This shaft joins gear and propeller in a toy quadcopter's rotor and passes the lift to its bearings. All heights are from the lower face of the lower bush.

Two bronze bushes with 2.0 mm bores lie at 0 to 2.5 and 15.9 to 18.4. A 0.3 mm washer, 5 mm across with a 2.2 mm hole, takes the lift under the lower bush. The gear comes on from below: its hub is 3.6 mm long with a 1.92 mm bore, and its top belongs at -1.0. A fixed post ends at -5.1 and should hold the shaft up while the propeller is pushed on. The propeller's blind bore is 2.0 mm from 24.7 to 31.7. It has a flat 0.73 mm from the axis near its end, and a 1.2 mm screw crosses it at 30.1, square to the flat.

Lift is 0.4 N; torque is 5 mN m, or 20 when blocked; speed 5,400 rpm. Grass can be damp. Yearly quantity 800,000.

The lift needs a shoulder, and the shoulder decides how the shaft is made. Turned from 3.4 mm bar, about two thirds of the metal would become chips. Headed from 2 mm stainless wire, the collar is simply upset, which pays at 800,000 a year.

The collar is 3.4 × 0.7 mm. Its top bears on the washer, and its lower face stops the gear at the right height. Below it the shaft is knurled at 2.0 mm, so the gear does not depend on a smooth press fit. Above it the shaft is ground to 1.96 mm, for 0.04 mm of running clearance.

The last 5 mm carry a flat 0.7 mm from the axis, which drives the propeller. The 1.35 mm cross hole leaves only about 0.3 mm of metal on each side, so its screw should hold the propeller on and not carry the torque. In a 1.25 mm hole it would carry it: the screw would have 0.025 mm of room on each side and bind after about 2° of turn, while the flat, with 0.03 mm of play and a loose bore, bears only after 2.5° to 4°. At 1.35 mm the screw has 0.075 mm on each side and stays free for about 6°, so the flat bears first.

The total length is 36.5 mm, which leaves 0.3 mm above the post.

The model, in OpenSCAD:

```openscad
// Rotor shaft, upright on the z axis. The lower face of the lower bush is at z = 20.3.

$fn = 96;

SEAM = 20.5;  // the lower bush stands out below this height by BUSH_PROUD
BUSH_PROUD = 0.2;
WASHER_T = 0.3;
SHAFT_D = 2;
SHAFT_L = 36.5;
SHAFT_TOP = 52;
SHAFT_COLLAR_D = 3.4;
SHAFT_COLLAR_T = 0.7;
FLAT_Y = 0.7;
FLAT_Z = 47;
JOURNAL_D = SHAFT_D - 0.04;  // ground, above the collar; below it the shaft is knurled for the gear
COLLAR_TOP = SEAM - BUSH_PROUD - WASHER_T;
GEAR_SEAT = COLLAR_TOP - SHAFT_COLLAR_T;
CROSS_Z = 50.4;
CROSS_HOLE_D = 1.35;  // wide enough for the flat to bear before the 1.2 mm screw does

// Half the shaft's section, for a journal of that radius.
module shaft_profile(journal_r) {
    bottom = SHAFT_TOP - SHAFT_L;
    r = SHAFT_D / 2;
    collar_r = SHAFT_COLLAR_D / 2;
    polygon([
        [0, bottom],
        [r - 0.2, bottom],
        [r, bottom + 0.35],
        [r, GEAR_SEAT],
        [collar_r - 0.15, GEAR_SEAT],
        [collar_r, GEAR_SEAT + 0.15],
        [collar_r, COLLAR_TOP - 0.15],
        [collar_r - 0.15, COLLAR_TOP],
        [journal_r, COLLAR_TOP],
        [journal_r, SHAFT_TOP - 0.35],
        [r - 0.2, SHAFT_TOP],
        [0, SHAFT_TOP]
    ]);
}

module shaft() {
    difference() {
        rotate_extrude()
            shaft_profile(JOURNAL_D / 2);

        // cross hole
        translate([0, 0, CROSS_Z])
            rotate([90, 0, 0])
                cylinder(d = CROSS_HOLE_D, h = 2 * SHAFT_D, center = true);

        // flat
        translate([-SHAFT_D, FLAT_Y, FLAT_Z])
            cube([2 * SHAFT_D, SHAFT_D - FLAT_Y, SHAFT_TOP + 1 - FLAT_Z]);
    }
}

shaft();
```
